Design the cover over the car plug's latch. x counts back from the plug's face, z up from its axis.

The handle's deck is at z 22.1. Two cheeks rise from it, 17 mm over their outer faces, from x 42 to 98 and up to z 32. Each has two outside windows, 6.2 mm long, 2.4 high and 1.1 deep, at x 47 and 84, starting at z 22. A 10 mm wide lever turns 6° between the cheeks; its hook begins at x 26 and rises to z 31.8. Its button, 15 mm wide, spans x 81 to 104 with its top at z 33.5, and the thumb must reach it. The 16 mm long pivot pin at (66, 27.5) is loose in the cheeks and must not escape.

The inlet's catch enters under the hook from the front. Service staff should be able to remove the cover. Rain must drain out. 20,000 a year.

The cover takes knocks and has to flex over the cheeks each time it is fitted or removed, so polycarbonate suits it. It is moulded upright.

Four ramped barbs on the side walls snap into the cheeks' windows, 0.8 mm deep, with no screws to rust. The inside is 17.2 mm wide under the roof, 0.1 mm clear of each cheek at its top, and so closes both ends of the pivot hole: the pin can't wander out.

Service staff lift the cover off with a screwdriver. Barbs with square tops would lock in the windows, and no tool could free the front pair under the roof. So the barbs' tops slope at 45°, from z 24.3 at the cheek's face down to a tip at z 23.5, and the foot of the side wall has a slot 6 mm long and 1.2 mm high, 1 mm behind each barb. It takes a blade 5.5 mm wide and 1 mm thick, and 0.9 mm of lift brings the barb's tip out over the window's top edge at z 24.4.

The roof is 1.8 mm thick, about 3 mm ahead of x 50, and ends at x 76; behind it the top is open for the button. The side walls fall from z 35 to 27.5 towards the rear, so the thumb can follow the button down.

In front a fixed visor reaches to x 25.3, 0.7 mm past the hook, and shields it from knocks. Its ceiling at z 32 just clears the raised hook. Its sides are cut away below for the catch, and water leaves by the same opening.

The part in FreeCAD (millimetres):

```python
"""Latch cover."""

import math
import FreeCAD as App
import Part
from FreeCAD import Vector

DRAFT, RIB_DRAFT = 1, 0.6
LEAN, RIB_LEAN = (math.tan(math.radians(angle)) for angle in (DRAFT, RIB_DRAFT))
NOSE_FLAT = 18.6
NOSE_L = 33.5
HEAD_OUT = 3.5
TOP = NOSE_FLAT + HEAD_OUT
BUTTON_END = 104
BASE_X = 42
CHEEK_OUT = 8.5
COVER_END, COVER_TOP, COVER_W, COVER_LEAN, COVER_IN = 108, 35, 23.5, 6, 8.6
VISOR_X, VISOR_TOP, VISOR_W, VISOR_T = 25, 33.5, 20.6, 1.5
ROOF_END, ROOF_T = 76, 1.8
BARBS, BARB_L, BARB_H, BARB = (47, 84), 6, 2.2, 0.8  # BARB_H is measured at the cheek's face
SLOT_L, SLOT_H = 6, 1.2


def tongue(start, end, width, radius, height, taper):
    """A block on TOP with a square start and a rounded end; its sides and end lean in by taper."""
    def outline(inset, z):
        x, y, r = end - inset, width / 2 - inset, radius - inset
        up = Vector(0, 0, 1)
        return Part.Wire([
            Part.makeLine(Vector(start, -y, z), Vector(x - r, -y, z)),
            Part.makeCircle(r, Vector(x - r, r - y, z), up, 270, 360),
            Part.makeLine(Vector(x, r - y, z), Vector(x, y - r, z)),
            Part.makeCircle(r, Vector(x - r, y - r, z), up, 0, 90),
            Part.makeLine(Vector(x - r, y, z), Vector(start, y, z)),
            Part.makeLine(Vector(start, y, z), Vector(start, -y, z)),
        ])
    inset = height * math.tan(math.radians(taper))
    return Part.makeLoft([outline(0, TOP), outline(inset, TOP + height)], True, True)


def tunnel(start, end, high, flare=0):
    """The lever's room under the cover's roof, wider and higher by flare at its start. Its narrow top clears the cheeks."""
    def outline(x, more):
        foot, head = COVER_IN + more + (high - TOP) * LEAN, COVER_IN + more
        points = [(x, foot, TOP), (x, head, high + more), (x, -head, high + more), (x, -foot, TOP)]
        return Part.makePolygon([Vector(*p) for p in points + points[:1]])
    return Part.makeLoft([outline(start, flare), outline(end, 0)], True, True)


def under_visor():
    """The way in for the inlet's catch."""
    points = [Vector(x, -COVER_W, z) for x, z in ((VISOR_X, TOP), (NOSE_L + 5, TOP), (VISOR_X, VISOR_TOP - 2.5))]
    return Part.Face(Part.makePolygon(points + points[:1])).extrude(Vector(0, 2 * COVER_W, 0))


def visor_outline(inset, z):
    x1, x2, y = VISOR_X + inset, BASE_X - inset, VISOR_W / 2 - inset
    return Part.makePolygon([Vector(x1, -y, z), Vector(x2, -y, z), Vector(x2, y, z), Vector(x1, y, z), Vector(x1, -y, z)])


step = BARBS[0] + BARB_L / 2
cover = tongue(0, COVER_END, COVER_W, 9, COVER_TOP - TOP, COVER_LEAN)
rim = [e for e in cover.Edges if e.CenterOfMass.z > COVER_TOP - 0.01 and e.CenterOfMass.x > 1]
cover = cover.makeFillet(1, rim)

points = [Vector(x, -COVER_W, z) for x, z in (
    (ROOF_END - 4, COVER_TOP + 0.1), (NOSE_L + 2, COVER_TOP + 0.1), (NOSE_L + 1.5, TOP), (COVER_END + 1, TOP), (BUTTON_END - 2, 27.5))]
arc = Part.Arc(points[-1], Vector(90, -COVER_W, 32.5), points[0]).toShape()
profile = Part.Wire(Part.makePolygon(points).Edges + [arc])
cover = cover.common(Part.Face(profile).extrude(Vector(0, 2 * COVER_W, 0))).removeSplitter()

# A fixed visor shields the hook
visor_inset = (VISOR_TOP - TOP) * math.tan(math.radians(2 * DRAFT))
visor = Part.makeLoft([visor_outline(0, TOP), visor_outline(visor_inset, VISOR_TOP)], True, True)
visor = visor.makeFillet(0.8, [e for e in visor.Edges if e.CenterOfMass.z > VISOR_TOP - 0.01])
visor = visor.cut(under_visor())
cover = cover.fuse(visor).removeSplitter()

cover = cover.cut(tongue(ROOF_END, BUTTON_END + 0.7, 2 * COVER_IN, 6, 20, -DRAFT))
cover = cover.cut(tunnel(VISOR_X, step, VISOR_TOP - VISOR_T, (step - VISOR_X) * RIB_LEAN))
cover = cover.cut(tunnel(step, ROOF_END, COVER_TOP - ROOF_T)).removeSplitter()

# The barbs' tops slope at 45 degrees, so that a screwdriver in the slot behind each one lifts the cover off
barbs, root = [], COVER_IN + 0.5
for x in BARBS:
    cover = cover.cut(Part.makeBox(SLOT_L, 2 * COVER_W, SLOT_H, Vector(x + BARB_L / 2 + 1, -COVER_W, TOP)))
    points = [Vector(x - BARB_L / 2, y, z) for y, z in (
        (root, TOP), (root, TOP + BARB_H + root - CHEEK_OUT), (CHEEK_OUT - BARB, TOP + BARB_H - BARB), (COVER_IN, TOP))]
    barb = Part.Face(Part.makePolygon(points + points[:1])).extrude(Vector(BARB_L, 0, 0))
    barbs += [barb, barb.mirror(Vector(0, 0, 0), Vector(0, 1, 0))]

result = cover.multiFuse(barbs).removeSplitter()
Part.show(result)
```
